Front half of a tilting camera head under a drone's nose. Origin on the tilt axis, midway between the two cheeks that carry it; x to the aircraft's left, y up, z forward.

The rear half meets it at z 0, with a rim 25 mm wide from y -9.2 to 11.7 and screw holes at x ±8.1, y -5.6. The cheeks' inner faces are at x ±13.1. The right one has a 6.7 mm bearing bore, 9 mm deep, which must also pass a 0.9 mm camera lead and three 0.45 mm servo cores. The left one holds the servo's output in a 5 mm socket, which reaches in to x 12.2. The servo fills x -5.5 to 7.5, y -3.1 to 10.4, z ±3.1, and its 2.6 mm output leaves to the left.

A clear window, 20.4 x 15.7 mm, is glued in behind the face. It carries the camera, with the lens at y -2.8, and has one large pane and two small upper ones. The head weighs 5 g and the servo peaks at 15 mN m. 200,000 a year, dry outdoor use.

The head parts on the tilt axis, so each half carries half of the trunnion and no slide is needed to core it. This half is an ABS moulding with 1.0 mm walls and 1.5° of draft, 13.5 mm deep, which leaves room for the camera ahead of the servo.

The trunnion is 6.4 mm across and reaches x -16, which puts 2.9 mm of it in the bearing. Its 4.4 mm bore is the way out for the leads. A collar stops 0.15 mm short of the cheek and sets the side play. On the left, a 3.2 mm opening clears the servo's output.

A drop of glue fixes the servo to the rear half before the head closes, without screws of its own. It sits near the servo's top, 10 mm from the axis, where the peak of 15 mN m pulls with 1.5 N. Ribs alone would not do: if they just touched the servo, one only 0.1 mm thin could rock and shake the picture, and longer ribs would pry the halves apart, as the screws sit 15 mm lower. The two ribs that reach back from the face therefore end at z 3.3, 0.2 mm clear of the servo, and only catch it if the glue lets go. The three window openings widen outward by 15° a side. Two 1.4 mm screws from behind enter round bosses 3.1 mm across that run into the side wall. Blocks that filled the lower corners would be about 4 mm thick, four times the wall, and would sink at the face and cool slowly. The holes are cored on to z 12, deeper than the screws need, which leaves 1.5 mm at the face. Where the bosses meet the side wall up to 2.3 mm remains, so a slight sink can still show low on the sides. The core pins are ten times as long as they are thick, so the melt must reach them evenly from both sides. A 1.2 mm microphone hole in the left side would need a slide, and this head has no microphone, so the side stays closed there.

CAD program (CadQuery, mm):

```python
"""Camera front."""

import math
import cadquery as cq

WALL = 1.0
PIN_DRAFT = 0.6
PILOT = {1.4: 1.1, 1.7: 1.35, 2: 1.6}  # cored holes for thread-forming screws
HEAD_FACE = [(8.8, -9.2, 1.5), (10.8, -7, 2), (12.5, 6.5, 1.5), (9.4, 11.7, 1.5)]
HEAD_FRONT = 13.5
HEAD_DRAFT = 1.5
BIG_WINDOW = [(6, -6.7, 0.8), (7.6, -1.2, 0.6), (0, 2.2, 1.5), (-7.6, -1.2, 0.6), (-6, -6.7, 0.8)]
SMALL_WINDOW = [(1.8, 3.2, 0.5), (7.6, 0.9, 0.5), (9.3, 5.3, 0.5), (7.8, 8, 0.5), (1.8, 8, 0.5)]
HEAD_SCREW = (8.1, -5.6)
TRUNNION_D = 6.4
TRUNNION_END = 16
SPLINE_D = 2.6
SERVO_X = (-5.5, 7.5)
SERVO_T = 6.2
CHEEK_IN = 13.1


def outline(corners, inset=0.0):
    """A closed wire through corners (x, y, radius), moved inward by inset."""
    points = [cq.Vector(x, y) for x, y, _ in corners]
    way = math.copysign(1, sum(a.cross(b).z for a, b in zip(points, points[1:] + points[:1])))
    bends = []
    for k, (point, (_, _, radius)) in enumerate(zip(points, corners)):
        a = (point - points[k - 1]).normalized()
        b = (points[(k + 1) % len(points)] - point).normalized()
        turn = math.atan2(a.cross(b).z, a.dot(b))
        point = point + cq.Vector(-a.y - b.y, a.x + b.x) * (way * inset / (1 + a.dot(b)))
        middle = None
        if radius:
            radius = max(radius - math.copysign(1, turn) * way * inset, 0.2)
            middle = point + (b - a).normalized() * (radius * (1 / math.cos(turn / 2) - 1))
        reach = radius * math.tan(abs(turn) / 2)
        bends.append((point - a * reach, middle, point + b * reach))
    edges = []
    for (start, middle, end), (following, _, _) in zip(bends, bends[1:] + bends[:1]):
        if middle is not None:
            edges.append(cq.Edge.makeThreePointArc(start, middle, end))
        if (following - end).Length > 1e-5:
            edges.append(cq.Edge.makeLine(end, following))
    return cq.Wire.assembleEdges(edges)


def flipped(corners):
    return [(-x, *rest) for x, *rest in reversed(corners)]


def whole(half):
    return half + flipped(half)


def both(*points):
    return [(side * x, *rest) for x, *rest in points for side in (1, -1)]


def rect(x0, x1, y0, y1, radius=0.0):
    return [(x0, y0, radius), (x1, y0, radius), (x1, y1, radius), (x0, y1, radius)]


def pad(corners, z0, z1, draft, inset=0.0):
    """Extrudes an outline from z0 to z1; it narrows by draft on the way."""
    start = outline(corners, inset)
    end = outline(corners, inset + abs(z1 - z0) * math.tan(math.radians(draft)))
    wires = [start.moved(cq.Location((0, 0, z0))), end.moved(cq.Location((0, 0, z1)))]
    return cq.Workplane(obj=cq.Solid.makeLoft(wires, True))


def post(d, z0, z1, draft=0.0, on="XY"):
    """A round boss or hole, d across at z0; it narrows by draft toward z1."""
    normal, length = cq.Plane.named(on).zDir, abs(z1 - z0)
    base, direction = normal * z0, normal * (z1 - z0)
    if draft:
        tip = d / 2 - length * math.tan(math.radians(draft))
        return cq.Workplane(obj=cq.Solid.makeCone(d / 2, tip, length, base, direction))
    return cq.Workplane(obj=cq.Solid.makeCylinder(d / 2, length, base, direction))


def pilot(screw, z0, z1):
    """The cored hole of a thread-forming screw, which enters at z0."""
    return post(PILOT[screw] + 0.05, z0, z1, PIN_DRAFT)


def head(depth, inset):
    """One half of the camera head, from the parting to depth."""
    body = pad(whole(HEAD_FACE), -inset, depth - inset, HEAD_DRAFT, inset * 0.97)
    if not inset:
        body = body.faces(">Z").edges().chamfer(0.6)
    return body


def head_half(depth, wall):
    """Wall, trunnion and the cradle of the servo, which both halves share."""
    x, y = HEAD_SCREW
    corners = (  # round screw bosses, which run into the side wall
        post(3.1, depth, 0, PIN_DRAFT)
        .translate((x, y, 0))
        .union(pad(rect(x, 14, y - 1.5, y + 1.5), depth, 0, PIN_DRAFT))
        .mirror("YZ", union=True)
        .intersect(head(depth, wall / 2))
    )
    half = (
        head(depth, 0)
        .union(post(TRUNNION_D, -10.8, 0.5 - TRUNNION_END, on="YZ"))
        .union(post(TRUNNION_D, 0.5 - TRUNNION_END, -TRUNNION_END, 30, "YZ"))
        .union(post(TRUNNION_D + 1.6, -10.8, 0.15 - CHEEK_IN, on="YZ"))
        .intersect(cq.Workplane("XY").box(60, 60, depth, centered=(True, True, False)))
        .cut(head(depth, wall))
        .union(corners)
        .cut(post(TRUNNION_D - 2 * WALL, -9, -20, on="YZ"))
        .cut(post(SPLINE_D + 0.6, 9, 14, on="YZ"))
    )
    for x in (SERVO_X[0] - 0.6, SERVO_X[1] + 0.6):
        half = half.union(pad(rect(x - 0.6, x + 0.6, 8.6, 10.9), depth - 0.5, 0, PIN_DRAFT))
    return half


def panes():
    return [BIG_WINDOW, SMALL_WINDOW, flipped(SMALL_WINDOW)]


inside = HEAD_FRONT - WALL
front = head_half(HEAD_FRONT, WALL)
for x, y in both(HEAD_SCREW):
    front = front.cut(pilot(1.4, 0, 12).translate((x, y, 0)))  # cored on toward the face, against sink marks
for x, y in both((3, 0)):  # ribs that catch the servo if its glue lets go, 0.2 clear of it
    rib = pad(rect(-0.6, 0.6, 8.8, 10.9), inside + 0.3, SERVO_T / 2 + 0.2, PIN_DRAFT)
    front = front.union(rib.translate((x, y, 0)))
for pane in panes():
    front = front.cut(pad(pane, inside - 0.1, HEAD_FRONT, -15))
front = front.union(
    cq.Workplane("XY", origin=(0, 6, HEAD_FRONT - 0.1))
    .box(0.6, 4, 0.4, centered=(True, True, False))
    .edges("|Z")
    .fillet(0.25)
)

result = front
```
